This is the upright that carries the turning head of an engine stand. Measure everything from the point where its centre line meets the head's axis.

- **Top:** a sleeve, 76.1 mm outside, is welded on. It points forwards and 3° up. A 12 mm lock pin reaches down through it to 42 mm below datum and must not touch the post.
- **Bottom:** a foot plate, 140 × 72 mm, lies 601 mm below datum and is welded on.
- **Braces:** an M12 bolt crosses from side to side 142 mm below datum. It holds a strap on each side, with 50 mm between the straps, and together they pull the post rearwards with 7.1 kN and down with 15 kN.

The engine weighs 8.9 kN and hangs 370 mm ahead and, while the head is pinned, up to 40 mm to one side. Proof load is 1.5 times that, without general yielding. Volume: 3,000 a year, welded and painted.

Above the braces nothing helps the post, so it must bear the full 8.9 kN × 370 mm = 3.3 kN m there, and 8.9 kN × 40 mm = 0.36 kN m sideways.

The straps fix its width at 50 mm. I make it 60 mm deep with a 6 mm wall, in S355 tube: 3.3 kN m / 16,650 mm³, plus 21 MPa of compression just below the brace bolt, is about 220 MPa. With the sideways bending, the rounded front corner reaches about 235, and 353 at proof load, just under the tube's yield of 355. A 4 mm wall would reach about 470.

The top is cut 32 mm below the axis and hollowed by a 76.5 mm saddle, tilted 3°. The sleeve sinks about 6 mm into it and is located for welding. The open tube leaves room for the lock pin's tip.

A 13 mm hole for the brace bolt goes through the side walls, where fore-and-aft bending stress is lowest. The post is sawn to 569 mm, its saddle is cut with a hole saw in a jig, and it is drilled.

The model, in CadQuery:

```python
"""Post. The origin is on the head's axis."""

import cadquery as cq

TUBE = 50
POST_TUBE = (TUBE, 60, 6, 9)
PLATE = 8
CLEARANCE = 90  # floor to the underside of the tubes
AXIS_Z = 749
TILT = 3  # the sleeve points up by more than the stand sags, so that a turning head creeps home
FOOT_Z = CLEARANCE + TUBE + PLATE
SADDLE, SADDLE_D = 32, 76.5  # top of the post below the head's axis, and the sleeve's seat in it
BRACE_Z = 607
M12_HOLE = 13


def box_section(w, h, wall, r, length):
    outer = cq.Workplane("XY").rect(w, h).extrude(length).edges("|Z").fillet(r)
    inner = (
        cq.Workplane("XY")
        .rect(w - 2 * wall, h - 2 * wall)
        .extrude(length)
        .edges("|Z")
        .fillet(r - wall)
    )
    return outer.cut(inner)


post = box_section(*POST_TUBE, AXIS_Z - FOOT_Z - SADDLE).translate((0, 0, FOOT_Z - AXIS_Z))

saddle = (
    cq.Workplane("XY")
    .circle(SADDLE_D / 2)
    .extrude(2 * TUBE, both=True)
    .rotate((0, 0, 0), (1, 0, 0), 90 - TILT)
)
brace_hole = (
    cq.Workplane("YZ", origin=(0, 0, BRACE_Z - AXIS_Z))
    .circle(M12_HOLE / 2)
    .extrude(TUBE, both=True)
)

result = post.cut(saddle).cut(brace_hole)
```
